The front of the robot's torso needs a skin; 60 a year, low tooling cost. Datum is the hip axis: z up, y to the front, in mm.

A rear skin meets it at y 0, 342 wide. Separate side panels fill an opening in each flank: seen from the side, the outline round a circle of 58 radius at z 164 and one of 71 at z 360. A frame inside, 254 wide, reaches up to z 425; four 16 mm posts stand on it at y 67, x ±48, z 203 and x ±62, z 408, to be bonded to the skin. A depth camera at z 300 looks out through a pane of 85 × 18 with round ends, its face at y 103.5.

Below, a 110 mm drive passes through and a cover turns up to z 96. A 75 mm neck turns above z 491. The arms' inner sides hang at x 189. It takes knocks only.

This is a large, shallow tray, 342 wide and 393 high, with even walls: the shape that vacuum forming does best. One raised tool serves all sixty, and ABS forms easily, takes knocks and paint, and can be bonded to the posts.

It must lift off that tool, so sides, shoulders and floor lean by 2 degrees from the seam. The wall is 2.5 mm. The seam leaves 0.4 mm to the rear skin, and the flank openings the same round their panels.

Above z 300 the breast stands out by up to 16 mm and fades toward the neck. The camera's window lies at the lower edge of that swell, where the skin is still nearly flat, so a flat pane fits. Its opening is 85.2 × 18.2.

A 114 mm hole in the floor clears the drive by 2 mm all round. All openings are trimmed on the router after forming. No screw shows in front.

CAD program (build123d, mm):

```python
"""Chest shell. The hip axis is the origin and z is up, but the front looks along -y here: the brief's y with its sign turned."""

import math
from bisect import bisect
from dataclasses import dataclass
from functools import cache
from itertools import accumulate
from build123d import *

SEAT_FIT = 0.012
LARGE_SEAT_FIT = 0.025
SKIN = 2.5  # wall of the printed covers and of the formed chest
SEAM = 0.4  # gap between two covers


@dataclass(frozen=True)
class Core:
    """What all small or all large drives share."""
    name: str
    journal: float  # rotor shaft in its two bearings
    bearing: float
    bearing_wide: float
    seal: float
    seal_wide: float
    tube: float  # cable tube, at its turned ends
    tube_bore: float
    tube_bearing: float
    shaft_bore: float
    boss: float  # pilot of the next link
    plate: float  # thickness of the front plate
    brake: float
    brake_torque: float
    post_circle: float
    post: float
    board: float
    lead: float  # the motor's three phases and five Hall wires in their sleeve
    phase: float  # one phase's wire
    lead_angle: float
    pole: float  # width of a pole of the encoder rings
    socket: float  # from the axis to the mouth of a bus socket; those of a small board stand, those of a large one lie and look outward
    motor_socket: tuple  # its mouth
    hall_socket: tuple

    seat = property(lambda s: s.bearing - (LARGE_SEAT_FIT if s is LARGE else SEAT_FIT))
    hub = property(lambda s: max(s.journal, s.tube_bearing) + 3)
    lead_hole = property(lambda s: s.lead + 1.5)
    tracks = property(lambda s: [pairs * s.pole / math.pi for pairs in POLE_PAIRS])  # radii
    rings = property(lambda s: [round(2 * r + 2 * s.pole) for r in s.tracks])  # outer diameters


@dataclass(frozen=True)
class Motor:
    """A frameless torque motor."""
    d: float
    stack: float
    winding: float  # height of an end winding
    gap: float  # bore of the stator
    bore: float  # bore of the rotor
    rim: float
    torque: float
    grams: tuple  # stator, rotor


@dataclass(frozen=True)
class Drive:
    """A joint drive round a hat-type strain wave unit. Its output face lies on z = 0 and looks up."""
    size: int
    ratio: int
    d: float
    ring_circle: float
    out: float
    out_circle: float
    pilot: float
    bolt: int
    bolts: int  # in the ring
    out_bolts: int
    length: float
    ring: float  # width of the crossed roller bearing's outer ring
    flange: float
    rated: float  # the gear's, for its life at 2000 rpm without a pause
    peak: float  # the gear's, repeated, or the board's current limit if that is less. A deep squat lies between the two, and the controller limits how long it lasts
    grams: int
    motor: Motor
    core: Core
    hung: bool = False  # it hangs on the front of its ring, so the housing is tapped
    mark: str = ""  # tells two builds of one size apart
    free: tuple = ()  # holes of the output that take no screw: a dowel, a boss or the cable lies there

    name = property(lambda s: f"{s.size}{s.mark}")
    lip = property(lambda s: s.out + 6)
    barrel = property(lambda s: s.motor.d + (5 if s.core is SMALL else 6))
    boss = property(lambda s: s.core.boss)
    z_ring = property(lambda s: s.ring - s.length)
    z_face = property(lambda s: -s.length - s.core.plate)
    z_seat = property(lambda s: s.z_face - s.flange)
    z_front = property(lambda s: s.z_face - SPIGOT)
    z_stack = property(lambda s: s.z_front - WINDING_ROOM - s.motor.winding - s.motor.stack)
    z_floor = property(lambda s: s.z_stack - s.motor.winding - WINDING_ROOM)
    z_back = property(lambda s: s.z_floor - s.core.bearing_wide - 1)
    z_board = property(lambda s: s.z_back - BRAKE_FOOT - s.core.post)
    lead_r = property(lambda s: (s.motor.d - 2 * s.motor.rim + s.motor.gap + 2.6) / 4)  # the middle of the end winding, which the lead leaves
    z_cam = property(lambda s: -CAM_SUNK - round(0.42 * s.size))
    start = property(lambda s: 22.5 * (s.size == 14))  # angle of the first screw
    ring_holes = property(lambda s: circle_of(s.ring_circle, s.bolts, s.start))
    out_holes = property(lambda s: circle_of(s.out_circle, s.out_bolts, s.start))
    out_screws = property(lambda s: [at for k, at in enumerate(s.out_holes) if k not in s.free])


SMALL = Core("small", 17, 26, 5, 24, 3, 12, 10, 18, 14, 18, 3, 51, 0.8, 44, 15, 53, 4, 1.7, 335, 1.28, 21.5, (13, 17), (16, 0))  # bearings 6803 and 6701
LARGE = Core("large", 30, 42, 7, 38, 4, 20, 18, 27, 25, 30, 4, 86, 4.5, 76, 20, 88, 6, 2.7, 25, 1.5, 40, (17.5, 35), (33, -9))  # bearings 6806 and 6704
D25 = Drive(25, 100, 110, 102, 85, 77, 67, 4, 12, 16, 34, 22, 5, 87, 204, 1310, Motor(85, 13, 5.5, 63, 51, 2.2, 1.4, (332, 120)), LARGE)
SPIGOT = 1.5  # pilots of the front plate
WINDING_ROOM = 1.5
CAM_SUNK = 4  # wave generator below the output face
BRAKE_FOOT = 2
POLE_PAIRS = (32, 40)  # of the output's ring, which has a nonius track of 31 inside, and of the motor's
SHOULDER_Z = 360
CHEST_X = 163
CHEST = [(97, 102, -66, 66, 4, 4, 0), (101, 117, -78, 78, 4.2, 4.2, 0), (113, 130, -86, 86, 4.5, 4.5, 0), (150, 148, -93, 92, 4.5, 4.5, 0), (220, 163, -99, 98, 4.5, 4.5, 0),
         (290, 170, -102, 101, 4.5, 4.5, 0), (370, 171, -104, 102, 4.5, 4.5, 0), (420, 168, -100, 97, 4.3, 4.3, 0), (447, 159, -89, 85, 4, 4, 0), (462, 143, -74, 71, 3.6, 3.6, 0),
         (469, 118, -63, 61, 3, 3, 0), (471, 80, -56, 55, 2.3, 2.3, 0), (476, 54, -47, 47, 2, 2, 0), (483, 42, -41, 41, 2, 2, 0), (490, 38, -38, 38, 2, 2, 0)]
BREAST, BREAST_HALF, BREAST_Z, BREAST_CORNER, BREAST_RAMP, BREAST_FADE = 16, 142, 300, 85, 42, (380, 462)  # the swell of the chest
CHEST_DRAFT = 2
SIDE_LINE = [(106, 116), (120, 130), (150, 143), (220, 156), (300, 161), (360, 161), (432, 159)]  # the blue side: height, and its distance from the middle
SIDE_R, SIDE_LOW = 71, 58
WINDOW, WINDOW_Z = (85, 18), 300


def rod(d, z0, z1, mode=Mode.ADD):
    with Locations((0, 0, (z0 + z1) / 2)):
        Cylinder(d / 2, abs(z1 - z0), mode=mode)


def hole(d, z0, z1):
    rod(d, z0, z1, Mode.SUBTRACT)


def slab(x0, x1, y0, y1, z0, z1, mode=Mode.ADD):
    with Locations(((x0 + x1) / 2, (y0 + y1) / 2, (z0 + z1) / 2)):
        Box(abs(x1 - x0), abs(y1 - y0), abs(z1 - z0), mode=mode)


def circle_of(d, count, start=0):
    return [Rot(0, 0, start + k * 360 / count) * Pos(d / 2, 0, 0) for k in range(count)]


FLIP = Rot(180, 0, 0)


def outline(*circles):
    """A face round two circles (y, radius) that lie on the y axis."""
    (y0, r0), (y1, r1) = circles
    s = (r0 - r1) / (y1 - y0)
    c = math.sqrt(1 - s * s)
    with BuildSketch() as face:
        with BuildLine():
            low = ThreePointArc((-r0 * c, y0 + r0 * s), (0, y0 - r0), (r0 * c, y0 + r0 * s))
            high = ThreePointArc((r1 * c, y1 + r1 * s), (0, y1 + r1), (-r1 * c, y1 + r1 * s))
            Line(low @ 1, high @ 0)
            Line(high @ 1, low @ 0)
        make_face()
    return face.sketch


def prism(face, z0, z1, mode=Mode.ADD, on=Plane.XY):
    add([Solid.extrude(on.offset(z0) * f, on.z_dir * (z1 - z0)) for f in face.faces()], mode=mode)


def slot(long, wide, x=0, y=0):
    with BuildSketch() as face:
        with Locations((x, y)):
            SlotOverall(long, wide)
    return face.sketch


def roof(at, draft, far=200):
    """What lies over a ridge along y that falls away to both sides."""
    fall = far * math.tan(math.radians(draft))
    return at * Solid.extrude(Face(Wire.make_polygon([(x, -far, z) for x, z in ((-far, -fall), (0, 0), (far, -fall), (far, 60), (-far, 60))])), (0, 2 * far, 0))


ACROSS = Plane((0, 0, 0), (1, 0, 0), (0, -1, 0))  # seen from the front: its z is -y


def quarter(z, half, reach, mid, n, count):
    """A quarter of a section, from its widest line to its middle. n: 2 an ellipse, 6 nearly square."""
    turns = [k * math.pi / 400 for k in range(201)]
    fine = [Vector(half * max(math.cos(t), 0) ** (2 / n) * (k < 200), mid + (reach - mid) * math.sin(t) ** (2 / n), z) for k, t in enumerate(turns)]
    run = [0, *accumulate((b - a).length for a, b in zip(fine, fine[1:]))]
    spots = [(bisect(run, s := run[-1] * k / count) - 1, s) for k in range(1, count)]
    points = [fine[0], *(fine[i] + (fine[i + 1] - fine[i]) * ((s - run[i]) / (run[i + 1] - run[i])) for i, s in spots), fine[-1]]
    ways = [Vector(0, math.copysign(run[-1] / count, reach - mid), 0), Vector(-run[-1] / count, 0, 0)]
    return points, ways


def section(z, half, front, rear, n_front, n_rear, mid, warp=None):
    """warp(point) moves each of its points."""
    edges, count = [], 14 if warp else 7
    for side, reach, n, back in ((1, rear, n_rear, False), (-1, rear, n_rear, True), (-1, front, n_front, False), (1, front, n_front, True)):
        points, ways = ([Vector(side * v.X, v.Y, v.Z) for v in vectors] for vectors in quarter(z, half, reach, mid, n, count))
        if warp:
            points, ways[0] = [warp(p) for p in points], (warp(points[0] + ways[0] / 100) - warp(points[0])) * 100
        edges.append(Edge.make_spline(points[::-1] if back else points, [-w for w in ways[::-1]] if back else ways, parameters=list(range(count + 1)), scale=False))
    return edges


def even(rows, step=14):
    """Rows at even steps, on curves that pass through the given ones and never overshoot them."""
    steps = [math.hypot(b[0] - a[0], max(abs(v - u) for u, v in zip(a[1:4], b[1:4]))) for a, b in zip(rows, rows[1:])]
    rates = [[(v - u) / h for u, v in zip(a, b)] for a, b, h in zip(rows, rows[1:], steps)]
    slopes = [rates[0], *([2 * p * q / (p + q) if p * q > 0 else 0 for p, q in zip(a, b)] for a, b in zip(rates, rates[1:])), rates[-1]]
    out, count = [], max(round(sum(steps) / step), 20)
    for i in range(count):
        s, k = i * sum(steps) / (count - 1), 0
        while k < len(steps) - 1 and s > steps[k]:
            s, k = s - steps[k], k + 1
        t, h = s / steps[k], steps[k]
        out.append([(1 + 2 * t) * (1 - t) ** 2 * a + t * (1 - t) ** 2 * h * p + t * t * (3 - 2 * t) * b + t * t * (t - 1) * h * q for a, b, p, q in zip(rows[k], rows[k + 1], slopes[k], slopes[k + 1])])
    return out


def inside(rows, wall):
    """The rows of the room that a wall leaves."""
    out = []
    for k, row in enumerate(rows):
        a, b = rows[max(k - 1, 0)], rows[min(k + 1, len(rows) - 1)]
        grows = [way * (b[i] - a[i]) / (b[0] - a[0]) for i, way in ((1, 1), (2, -1), (3, 1))]
        rise = wall * sum(g / math.hypot(1, g) for g in grows) / 3
        out.append([row[0] + rise, *(row[i] + way * (g * rise - wall * math.hypot(1, g)) for (i, way), g in zip(((1, 1), (2, -1), (3, 1)), grows)), *row[4:]])
    return out


def body(rows, warp=None):
    return Solid.make_loft([Wire(section(*row, warp)) for row in rows])


def ease(t):
    return (t := min(max(t, 0), 1)) * t * (3 - 2 * t)


def chest_point(p, wall):
    """The breast stands out as a shield with round lower corners, which fades toward the neck. Sides and shoulders have draft from the seam."""
    within = BREAST_CORNER - math.hypot(max(abs(p.X) - BREAST_HALF + BREAST_CORNER, 0), max(BREAST_Z + BREAST_CORNER - p.Z, 0))
    swell = BREAST * ease((within - wall / 3) / BREAST_RAMP) * ease((BREAST_FADE[1] - p.Z) / (BREAST_FADE[1] - BREAST_FADE[0])) * (p.Y < -1)
    lean, shoulders = min(abs(p.Y), 45) * math.tan(math.radians(CHEST_DRAFT)), ease((p.Z - BREAST_FADE[0]) / 60) * ease((CHEST[-1][0] - 1 - p.Z) / 14)
    return p - Vector(lean * p.X / CHEST_X, swell, lean * shoulders)


@cache
def chest_body(wall=0.0):
    rows = even(CHEST, 12)
    if wall:
        rows = [r for r in inside(rows, wall) if r[0] >= CHEST[0][0] + wall - 0.2]
        rows = [[*r[:4], *(n * (1 + wall * (n - 2) / 280) for n in r[4:6]), r[6]] for r in rows]  # fuller corners keep the wall even
        rows[0][0], rows[-1][:4] = CHEST[0][0] + wall, (CHEST[-1][0] + 1, neck := CHEST[-1][1] - wall - 0.9, -neck, neck)
    with BuildPart() as chest:
        add(body(rows, lambda p: chest_point(p, wall)))
        add(roof(Pos(0, 0, rows[0][0] + 0.1) * FLIP * Rot(0, 0, 90), CHEST_DRAFT), mode=Mode.SUBTRACT)
    return chest.part


def side_outline(grown=0.0):
    """The blue side, seen along x."""
    low = SIDE_LINE[0][0]
    with BuildSketch() as face:
        add(outline((low + SIDE_LOW, SIDE_LOW + grown), (SHOULDER_Z, SIDE_R + grown)))
    return face.sketch


@cache
def chest_wall():
    with BuildPart() as wall:
        add(chest_body())
        add(chest_body(SKIN), mode=Mode.SUBTRACT)
        for s in (1, -1):
            prism(side_outline(SEAM), s * 100, s * 200, Mode.SUBTRACT, Plane.YZ)
        hole(D25.d + 4, CHEST[0][0] - 1, CHEST[0][0] + 10)
    return wall.part


def chest_half(side):
    with BuildPart() as half:
        add(chest_wall())
        slab(-200, 200, side * SEAM / 2, side * 200, 0, 600, Mode.INTERSECT)
    return half.part


def window_opening():
    return slot(WINDOW[0] + 0.2, WINDOW[1] + 0.2, 0, WINDOW_Z)


with BuildPart() as shell:
    add(chest_half(-1))
    prism(window_opening(), 50, 150, Mode.SUBTRACT, ACROSS)

result = shell.part
```
